Carries a robot's swinging hand. Datum: the crossing of roll axis x (forward) and bend axis y.

- Roll reducer (A4): output 200 mm across at x = -340, eighteen M12 on a 146 mm circle, screwed from behind; drive shafts pass through its middle. Their bearing sleeve, 100 mm across with a lip of 123 × 3 mm, sits in this part's face and centres the reducer.
- Bend reducer (A5): output 190 mm across at y = -185, eighteen M12 on a 150 mm circle, screwed from outside through a cover whose 120 mm spigot centres it.
- Opposite side: two bearing cartridges, 100 mm across, flanges seated at y = 150, at x = 0 and -240. The front one also carries the hand's bearing. The rear one's mitre gears run in oil, with two M16 × 1.5 plugs. Belt pulleys, 108 mm across, run dry outside them, with a tension roller on an M8 screw for each belt, under a cover on ten M6 at y = 215.
- Mastering: a gauge cartridge, M8 × 1, seated at x = 138, y = 142, and a slot 8 mm wide in the rim at x = -340 for a setting key.
- Between: the hand, radius 149 mm about y, up to y = 126, with a nose 250 mm across. It swings ±120° and must meet polyurethane buffers, 50 × 25 mm, at 121.5°.
- Peak loads: 8 kNm about y, and 12.3 kNm of tilt at x = -340.
- Coolant mist; 500 a year.

The bend reducer stands on one side only, so that cheek carries the whole 8 kNm. It runs into its hub 212 mm high with a web 31 mm thick at mid-height. Its rounded edges and the milled hub faces leave the worth of about 25 mm at x = -90. The moment grows from 8 kNm at the bend axis to 12.3 kNm at x = -340, so the cheek bears up to 8 + 4.3 × 90 / 340 = 9.1 kNm there. Plain bending is 9,100,000 × 6 / (25 × 212²) = 49 MPa. I estimate about 115 MPa at the fillets, still to be tested.

The other side only props the hand, so it can be a hollow belt case. Its floor is 20 mm thick and carries both cartridge seats, which holds the pulleys 240 mm apart. The floor's inner face lies at y = 130, 4 mm clear of the hand.

A separate round room behind keeps the mitre gears' oil from the belts. These closed rooms call for a cored sand casting, and ductile iron gives stiffness and sound M12 threads. Two cast pads carry the buffers at 121.5°. The reducer and cartridge seats are milled.

The model, in build123d:

```python
"""Fork."""

import math
from functools import cache
from typing import NamedTuple
from build123d import *

A1, A2, A3, A4, A5, A6 = 37, -126, 136, 90, 55, -90
TRAVEL = {"A1": (A1, -185, 185), "A2": (A2, -130, 20), "A3": (A3, -100, 144),
          "A4": (A4, -350, 350), "A5": (A5, -120, 120), "A6": (A6, -350, 350)}
OVERRUN = 1.5  # from the controller's limit to the buffer
STOCK = 4  # machining stock on castings
PITCH = {3: 0.5, 4: 0.7, 5: 0.8, 6: 1, 8: 1.25, 10: 1.5, 12: 1.75, 16: 2, 20: 2.5, 24: 3}
CLEARANCE = {3: 3.4, 4: 4.5, 5: 5.5, 6: 6.6, 8: 9, 10: 11, 12: 13.5, 16: 17.5, 20: 22, 24: 26}


def facing(way, x=0, y=0, z=0):
    """The work plane through a point that looks along +X, -X, +Y, -Y, +Z or -Z."""
    normal = [(way[1] == axis) * int(way[0] + "1") for axis in "XYZ"]
    return Plane((x, y, z), (0, 1, 0) if way[1] == "X" else (1, 0, 0), normal)


def spun(plane, angle):
    return Plane(plane.location * Rot(0, 0, angle))


def circle_of(count, d, start=None):
    """A bolt circle; it straddles the x axis unless a start angle is given."""
    return [polar(d / 2, (180 / count if start is None else start) + 360 * k / count) for k in range(count)]


def grid_of(xs, ys):
    return [(x, y) for x in xs for y in ys]


def box_of(x0, x1, y0, y1, r=0):
    return [(x, y, r) if r else (x, y) for x, y in ((x0, y0), (x1, y0), (x1, y1), (x0, y1))]


CENTRE = [(0, 0)]


class Bolts(NamedTuple):
    """A pattern of like screws; grip is the thickness that they clamp."""
    spots: list
    size: int
    length: int
    grip: float


class Reducer(NamedTuple):
    """A two-stage cycloidal unit: the carrier's face at z = 0, the motor toward +z, the ring's flange seated at z = seat."""
    flange: int
    body: int
    carrier: int
    recess: int
    length: int
    seat: int
    ring_bolts: Bolts
    carrier_bolts: Bolts
    ratio: int
    kg: int
    output: float  # where the carrier's face lies along the joint's axis
    cord: int = 4  # of its two O-rings
    rows: tuple = ()  # bore and outside of its bearings, where they are heavier than usual


REDUCERS = {
    "A1": Reducer(600, 520, 460, 300, 190, 105, Bolts(circle_of(16, 560), 16, 60, 35), Bolts(circle_of(12, 360), 20, 70, 40), 201, 215, 460),
    "A2": Reducer(520, 440, 390, 260, 170, 95, Bolts(circle_of(16, 480), 16, 60, 35), Bolts(circle_of(12, 320, 0), 20, 70, 43), 225, 150, -300),
    "A3": Reducer(440, 372, 325, 210, 150, 85, Bolts(circle_of(16, 406), 16, 70, 30), Bolts(circle_of(12, 265), 20, 70, 43), 241, 100, -270),
    # A4 and A5 are rated for 3.7 kNm, 9.3 at a start or stop. The wrist tilts A4 with 5.4 kNm at rest and 12.3 at A5's peak:
    # 88 kN on each of its taper roller bearings, whose load centres lie 140 apart and which bear 165 kN running and 335 at rest.
    "A4": Reducer(280, 230, 200, 120, 160, 57, Bolts(circle_of(10, 254, 0), 12, 40, 22), Bolts(circle_of(18, 146), 12, 180, 160), 201, 44, -340, 2, (165, 216)),
    "A5": Reducer(294, 246, 190, 120, 132, 57, Bolts(circle_of(12, 270), 10, 40, 22), Bolts(circle_of(18, 150), 12, 45, 28), 216, 44, -185, 2, (174, 226)),
    "A6": Reducer(250, 206, 184, 120, 90, 47, Bolts(circle_of(12, 228), 10, 40, 22), Bolts(circle_of(12, 148), 10, 30, 17), 141, 20, 262, 2)}
R1, R2, R3, R4, R5, R6 = REDUCERS.values()
WRIST_BUFFER_D, WRIST_BUFFER_L, WRIST_BUFFER_STUD = 50, 25, Bolts(CENTRE, 8, 12, 0)
GAUGE_EAR_T = 12
GAUGE_STOCK = 3
GAUGE_STEP = 12
BELT_SPAN = 240
PULLEY_D = 100.5
CARTRIDGE_D = 100
CARTRIDGE_SEAT = 150
CARTRIDGE_BOLTS = Bolts(circle_of(4, 124, 0), 8, 20, 10)
SLEEVE_LIP_D, SLEEVE_LIP_T = 123, 3  # the A4 carrier traps this lip of the bearing sleeve
ROLLER_D, ROLLER_L, ROLLER_THROW, ROLLER_SPACERS = 60, 26, 8, (11, 43)
ROLLER_BOLTS = [Bolts([(-BELT_SPAN / 2 - 12 * side, side * ((PULLEY_D - ROLLER_D) / 2 + ROLLER_THROW))], 8, length, spacer + ROLLER_L)
                for side, length, spacer in zip((1, -1), (50, 80), ROLLER_SPACERS)]  # each belt has a tensioner of its own
FORK_ROWS = [  # x, y from, to, half height, fullness
    (-325, -96, 96, 94, 0.55), (-290, -128, 135, 92, 0.7), (-230, -165, 165, 86, 0.9), (-140, -170, 175, 86, 1)]
CHEEK_ROWS = [  # the cheek carries A5's torque, and runs into its hub at the hub's full height and thickness
    (-295, -105, -40, 45, 0.8), (-250, -165, -70, 76, 0.9), (-190, -197, -100, 90, 1), (-120, -212, -160, 106, 1), (-20, -212, -188, 105, 1)]
CHEEK_D = 216
CHEEK_Y = -209
GAP_Y = 130
BELT_RIM_Y = 215
BELT_RADII = (95, 112)
BELT_RIM = 17
NOSE_D = 250
A5_STOP_X, A5_GAUGE_X = 195, 138  # along the nose


def turned(profile, plane=Plane.XY, mode=Mode.ADD):
    """Revolves corners (diameter, z) about the plane's normal; a third number rounds that corner."""
    with BuildSketch(Plane(plane.origin, plane.x_dir, -plane.y_dir)) as outline:
        rounded_polygon([(d / 2, *rest) for d, *rest in profile])
    revolve(outline.sketch, Axis(plane.origin, plane.z_dir), mode=mode)


def rounded_polygon(corners, mode=Mode.ADD):
    """A polygon in the current sketch; a third number is that corner's radius."""
    points = [c[:2] for c in corners]
    if sum(a[0] * b[1] - a[1] * b[0] for a, b in zip(points, points[1:] + points[:1])) < 0:
        points.reverse()
    with BuildSketch() as shape:
        Polygon(*points, align=None)
        for x, y, radius in (c for c in corners if len(c) == 3):
            fillet(shape.vertices().sort_by_distance((x, y, 0))[0], radius)
    add(shape.sketch, mode=mode)


def prism(corners, plane, height, mode=Mode.ADD):
    with BuildSketch(plane) as outline:
        rounded_polygon(corners)
    extrude(outline.sketch, height, dir=plane.z_dir, mode=mode)


def drum(d, z0, z1, plane=Plane.XY, bore=0, spots=CENTRE, mode=Mode.ADD):
    with BuildSketch(plane.offset(z0)) as outline:
        with Locations(*spots):
            Circle(d / 2)
            if bore:
                Circle(bore / 2, mode=Mode.SUBTRACT)
    extrude(outline.sketch, z1 - z0, dir=plane.z_dir, mode=mode)


def boss(d, depth, plane, spots=CENTRE, draft=3, mode=Mode.ADD):
    """Cast bosses, d across at the plane and widening behind it."""
    with Locations(plane):
        with Locations(*spots):
            Cone(d / 2 + depth * math.tan(math.radians(draft)), d / 2, depth, align=(Align.CENTER, Align.CENTER, Align.MAX), mode=mode)


def even(rows, count):
    """Rows at even steps, on curves that pass through the given ones and never overshoot them."""
    steps = [math.hypot(b[0] - a[0], max(abs(v - u) for u, v in zip(a[1:], b[1:]))) for a, b in zip(rows, rows[1:])]
    rates = [[(v - u) / h for u, v in zip(a, b)] for a, b, h in zip(rows, rows[1:], steps)]
    slopes = [rates[0], *([2 * p * q / (p + q) if p * q > 0 else 0 for p, q in zip(a, b)] for a, b in zip(rates, rates[1:])), rates[-1]]
    out = []
    for i in range(count):
        s, k = i * sum(steps) / (count - 1), 0
        while k < len(steps) - 1 and s > steps[k]:
            s, k = s - steps[k], k + 1
        t, h = s / steps[k], steps[k]
        out.append([(1 + 2 * t) * (1 - t) ** 2 * a + t * (1 - t) ** 2 * h * p + t * t * (3 - 2 * t) * b + t * t * (t - 1) * h * q
                    for a, b, p, q in zip(rows[k], rows[k + 1], slopes[k], slopes[k + 1])])
    return out


DRAFT = math.tan(math.radians(2))


def section(x, y0, y1, z0, z1, full):
    """A rounded section across X, widest at the parting z = 0; full is 0.55 for an ellipse and 1 for a soft box."""
    y, half, halves = (y0 + y1) / 2, (y1 - y0) / 2, []
    for high in (z1, z0):
        lean = DRAFT * full * abs(high)
        poles = [(half, 0), (half - lean, full * high), (full * (half - 2 * lean), high)]
        poles += [(-u, v) for u, v in reversed(poles)]
        halves.append(Edge.make_bspline([(x, y + u, v) for u, v in poles], [0, 0, 0, 0, 1, 1, 2, 2, 2, 2], 3))
    return Wire(halves)


def flowing(rows, at=Plane.XY, outline=section, mode=Mode.ADD):
    """Lofts a smooth body through the rows."""
    loft([at * Face(outline(*row)) for row in even(rows, max(24, 3 * len(rows) + 2))], mode=mode)


class Holes(NamedTuple):
    """Like drilled holes under a work plane; depth is that of the full diameter."""
    plane: Plane
    spots: list
    d: float
    depth: float
    thread: float = 0
    thread_depth: float = 0
    reamed: bool = False
    point: int = 140


class Seat(NamedTuple):
    """A round milled face or bore with its floor in the plane; clear is the diameter that is open before. A fit is finish-bored, with a lead-in."""
    plane: Plane
    d: float
    height: float
    clear: float = 0
    spots: list = CENTRE
    fit: bool = False


class Flat(NamedTuple):
    """A milled face, pocket or keyway with its floor in the plane and corners of radius r."""
    plane: Plane
    length: float
    width: float
    r: float
    height: float
    spots: list = CENTRE


class Ring(NamedTuple):
    """A milled ring with its floor in the plane: a groove, or the ledge round a spigot, which has a lead-in."""
    plane: Plane
    bore: float
    d: float
    height: float
    spigot: bool = False
    spots: list = CENTRE


LEAD_IN = 0.8


def thread(plane, spots, size, depth, pitch=0):
    pitch = pitch or PITCH[size]
    return Holes(plane, spots, round(size - pitch, 1), depth + 3 * pitch, size, depth)


def tapped(plane, bolts):
    return thread(plane, bolts.spots, bolts.size, math.ceil(bolts.length - bolts.grip + 2 * PITCH[bolts.size]))


def passing(plane, bolts, depth=0):
    return Holes(plane, bolts.spots, CLEARANCE[bolts.size], (depth or bolts.grip) + 1)


def machined(*cuts):
    tools = []
    for cut in cuts:
        with BuildPart() as tool:
            if isinstance(cut, Flat):
                with BuildSketch():
                    if 2 * cut.r == cut.width:
                        SlotOverall(cut.length, cut.width)
                    else:
                        RectangleRounded(cut.length, cut.width, cut.r)
                extrude(amount=cut.height)
            elif isinstance(cut, Ring):
                mouth = [(cut.bore - 2 * LEAD_IN, cut.height), (cut.bore, cut.height - LEAD_IN)] if cut.spigot else [(cut.bore, cut.height)]
                turned([(cut.bore, 0), (cut.d, 0), (cut.d, cut.height), *mouth])
            elif isinstance(cut, Seat):
                mouth = [(cut.d, cut.height - LEAD_IN), (cut.d + 2 * LEAD_IN, cut.height)] if cut.fit else [(cut.d, cut.height)]
                turned([(0, 0), (cut.d, 0), *mouth, (0, cut.height)])
            else:
                wide, deep, d = (cut.d, cut.depth - 1, cut.d - 0.3) if cut.reamed else (cut.thread, cut.thread_depth, cut.d)
                mouth = [(wide, 0), (wide, -deep), (d, -deep)] if wide else [(d, 0)]
                turned([(0, 0), *mouth, (d, -cut.depth), (0, -cut.depth - d / 2 / math.tan(math.radians(cut.point / 2)))])
        tools += [cut.plane * Pos(*spot) * tool.solid() for spot in cut.spots]
    if tools:
        add(tools, mode=Mode.SUBTRACT)


def level(rows, wall=0):
    """Rows (x, y from, to, half height, fullness) of a body that is parted at z = 0."""
    return [(x, y0 + wall, y1 - wall, wall - half, half - wall, full) for x, y0, y1, half, full in rows]


def gauge_hole(plane):
    return thread(plane, CENTRE, 8, GAUGE_EAR_T + 3, 1)


def gauge_step(plane):
    """The gauge cartridge's seat, milled across the tip of its ear; x points to the tip."""
    return Flat(plane, 40, 60, 10, GAUGE_STOCK + 2, [(20 - GAUGE_STEP, 0)])


def zero_slot(face, d, angle):
    """A slot in a rim. A4 and A6 are mastered by laying a setting key, which bridges the reducer's flange, into the slots of both their links."""
    return Flat(spun(face, angle).offset(-16), 24, 8, 4, 16, [(d / 2 + 5, 0)])


def plug_port(plane, depth):
    """An oil way for a taper plug, which seals in its thread."""
    return [thread(plane, CENTRE, 16, 18, 1.5), Holes(plane, CENTRE, 12, depth, point=118)]


def oval(less=0):
    """The outline of the belt case, inset by less, as seen from inside the wrist."""
    (rear, front), slope = (r - less for r in BELT_RADII), math.degrees(math.asin((BELT_RADII[1] - BELT_RADII[0]) / BELT_SPAN))
    (u, v), (x, y) = polar(rear, 90 + slope), polar(front, 90 + slope)
    with BuildSketch() as outline:
        with BuildLine():
            ThreePointArc((x, -y), (front, 0), (x, y))
            Line((x, y), (u - BELT_SPAN, v))
            ThreePointArc((u - BELT_SPAN, v), (-BELT_SPAN - rear, 0), (u - BELT_SPAN, -v))
            Line((u - BELT_SPAN, -v), (x, -y))
        make_face()
    return outline.sketch.face()


REAR_SCREW_R, FRONT_SCREW_R = (r - 8 for r in BELT_RADII)
COVER_BOLTS = Bolts([polar(FRONT_SCREW_R, a) for a in (-90, -30, 30, 90)] + [(x - BELT_SPAN, y) for x, y in (polar(REAR_SCREW_R, a) for a in (90, 150, 210, 270))]
                    + grid_of([-BELT_SPAN / 2], (-(REAR_SCREW_R + FRONT_SCREW_R) / 2, (REAR_SCREW_R + FRONT_SCREW_R) / 2)), 6, 20, 10)
A4_FACE, A5_FACE = facing("-X", R4.output), facing("+Y", y=R5.output)
BELT_FLOOR, BELT_RIM_FACE, CHEEK_FACE = facing("+Y", y=CARTRIDGE_SEAT), facing("+Y", y=BELT_RIM_Y), facing("-Y", y=CHEEK_Y)
PULLEY_SPOTS, ROLLER_SPOTS = [(0, 0), (-BELT_SPAN, 0)], [bolt.spots[0] for bolt in ROLLER_BOLTS]
A5_STOP = TRAVEL["A5"][2] + OVERRUN
A5_BUFFERS = [Plane(Rot(0, -side * A5_STOP, 0) * facing(way, A5_STOP_X, 0, side * (NOSE_D / 2 + WRIST_BUFFER_L)).location) for side, way in ((1, "-Z"), (-1, "+Z"))]
MITRE_PORTS = [(facing(way, -BELT_SPAN - 12, -62, z), 38) for way, z in (("+Z", 87), ("-Z", -87))]
FORK_CUTS = [Seat(A4_FACE, R4.carrier + 10, STOCK, 88), Seat(A4_FACE.offset(-SLEEVE_LIP_T), SLEEVE_LIP_D, SLEEVE_LIP_T, 88),
             Seat(A4_FACE.offset(-34), CARTRIDGE_D, 34 - SLEEVE_LIP_T, 88, fit=True), tapped(A4_FACE, R4.carrier_bolts),
             Flat(BELT_RIM_FACE, 470, 244, 10, STOCK, [(-112, 0)]), Seat(BELT_FLOOR, 148, STOCK, 88, PULLEY_SPOTS),
             Seat(BELT_FLOOR.offset(-24), CARTRIDGE_D, 24, 88, PULLEY_SPOTS, fit=True), tapped(BELT_RIM_FACE, COVER_BOLTS),
             Seat(BELT_FLOOR, 32, STOCK, spots=ROLLER_SPOTS), thread(BELT_FLOOR, ROLLER_SPOTS, ROLLER_BOLTS[0].size, CARTRIDGE_SEAT - GAP_Y + 3),
             tapped(BELT_FLOOR, CARTRIDGE_BOLTS._replace(spots=[(x + u, v) for x, y in PULLEY_SPOTS for u, v in CARTRIDGE_BOLTS.spots])),
             Seat(CHEEK_FACE, CHEEK_D + 6, STOCK, 108), Seat(CHEEK_FACE.offset(-30), R5.recess, 30, 108, fit=True), passing(CHEEK_FACE, R5.carrier_bolts),
             zero_slot(A4_FACE, R4.carrier + 4, -90)]
A5_SEAT = Seat(A5_FACE, R5.carrier + 8, STOCK + 1, R5.recess - 8)  # back-faced through the cheek's bore, in the set-up of that bore
FORK_GAUGE = facing("+Y", A5_GAUGE_X, GAP_Y + GAUGE_EAR_T)
FORK_CUTS.append(gauge_step(FORK_GAUGE))
FORK_DRILLING = [gauge_hole(FORK_GAUGE), *(tapped(seat, WRIST_BUFFER_STUD) for seat in A5_BUFFERS), *(hole for port in MITRE_PORTS for hole in plug_port(*port))]


@cache
def fork_body():
    """The fork as moulded: round neck, the cheek for the A5 reducer on the right, the oval belt case on the left."""
    with BuildPart() as body:
        flowing(level(FORK_ROWS))
        turned([(0, STOCK), (R4.carrier + 4, STOCK), (R4.carrier + 4, -30, 20), (150, -75), (0, -75)], A4_FACE)
        turned([(0, STOCK), (CHEEK_D, STOCK), (CHEEK_D, -21), (R5.carrier + 2, -21), (R5.carrier + 2, -24 - STOCK), (0, -24 - STOCK)], CHEEK_FACE)
        flowing(level(CHEEK_ROWS))
        extrude(facing("+Y", y=GAP_Y) * oval(), BELT_RIM_Y + STOCK - GAP_Y, dir=(0, 1, 0))
        drum(142, 60, GAP_Y + 5, facing("+Y", -BELT_SPAN))
        prism(box_of(90, A5_GAUGE_X + 14, -14, 14, 12), facing("+Y", y=GAP_Y), GAUGE_EAR_T + GAUGE_STOCK)
        for seat in A5_BUFFERS:
            boss(WRIST_BUFFER_D + 4, 80, seat.offset(2))
        with BuildPart(mode=Mode.SUBTRACT):  # the room in which the swing housing turns
            edge = [(-180, 45, 30), *((p.X, p.Z) for p in (A5_BUFFERS[0].from_local_coords((x, 0)) for x in (-WRIST_BUFFER_D / 2 - 4, 70))), (160, 150)]
            prism([(-150.4, 0, 40), *edge, *((x, -z, *r) for x, z, *r in edge[::-1])], facing("+Y", y=-135), GAP_Y + 135)
            turned([(0, STOCK), (R5.flange - 10, STOCK, 16), (R5.flange + 14, 18, 12), (R5.flange + 14, 60), (0, 60)], A5_FACE)
    return body.part


@cache
def fork_rooms():
    with BuildPart() as rooms:
        extrude(BELT_FLOOR.offset(STOCK - 1) * oval(BELT_RIM), 75, dir=(0, 1, 0))
        drum(CARTRIDGE_D - 8, -30, 10, BELT_FLOOR, spots=PULLEY_SPOTS)
        turned([(0, -112), (110, -112, 40), (110, 128), (0, 128)], facing("+Y", -BELT_SPAN))
        drum(CARTRIDGE_D - 8, -60, 10, A4_FACE)
        drum(106, -90, -32, A4_FACE)
        drum(R5.recess - 8, -35, 10, CHEEK_FACE)
    return rooms.part


with BuildPart() as fork:
    add(fork_body())
    add(fork_rooms(), mode=Mode.SUBTRACT)
    machined(*FORK_CUTS, A5_SEAT, *FORK_DRILLING)

result = fork.part
```
